Twelve of these fill the middle of each round garden tabletop, so we need 18,000 a year. Each spans from the table's centre rail to its rim.

From the table's centre line, the rail's edge is at 40 mm and the rim's edge at 420 mm, square to the slat. Both have a groove 6 mm high and 10 mm deep that starts 7 mm below the top face. The slats lie side by side at a pitch of 52.35 mm. The gap between them has to drain rain and stay open when the wood is wet, but it may not exceed 5 mm, or glasses will tip.

A hand may lean on a single slat with 300 N, at mid-span or at one end. There is no finish and no upkeep.

Teak, sawn to length and tongued on the router. At 50 mm wide it leaves a gap of 2.35 mm. It swells about 0.4 mm across its width, so the gap never closes.

The grooves begin 7 mm below the top face and are 6 mm high. A thickness of 20 mm puts the tongue in the middle, so the slat fits either way up and at either end. With 300 N at mid-span it bends with about 28 N·m, or 8.5 MPa.

The shoulders stand 1 mm clear of the rail and the rim, which makes 378 mm between them. Each tongue is 5.8 mm thick and 10 mm long. It enters its groove by 9 mm and leaves 1 mm at the bottom. With the whole 300 N at a tongue's tip, the root sees 300 x 10 / (50 x 5.8² / 6) = 11 MPa along the grain, which teak carries easily.

The part in FreeCAD (millimetres):

```python
"""Long slat."""

import FreeCAD as App
import Part
from FreeCAD import Vector

OPENING = 420  # from the centre to the straight inner edge of a rim segment
CENTRE_W = 80
SLAT_W = 50
SLAT_T = 20
SEAM = 1  # at the shoulders of the slats
FIT = 0.2  # play of a tongue in its groove
GROOVE_W, GROOVE_D = 6, 10
LIP = (SLAT_T - GROOVE_W) / 2

length = OPENING - CENTRE_W / 2 - 2 * SEAM
middle = (OPENING + CENTRE_W / 2) / 2

tongues = Part.makeBox(
    length + 2 * GROOVE_D,
    SLAT_W,
    GROOVE_W - FIT,
    Vector(middle - length / 2 - GROOVE_D, -SLAT_W / 2, -LIP - GROOVE_W + FIT / 2),
)

slat = Part.makeBox(
    length, SLAT_W, SLAT_T, Vector(middle - length / 2, -SLAT_W / 2, -SLAT_T)
)
slat = slat.fuse(tongues).removeSplitter()

result = slat
Part.show(result)
```
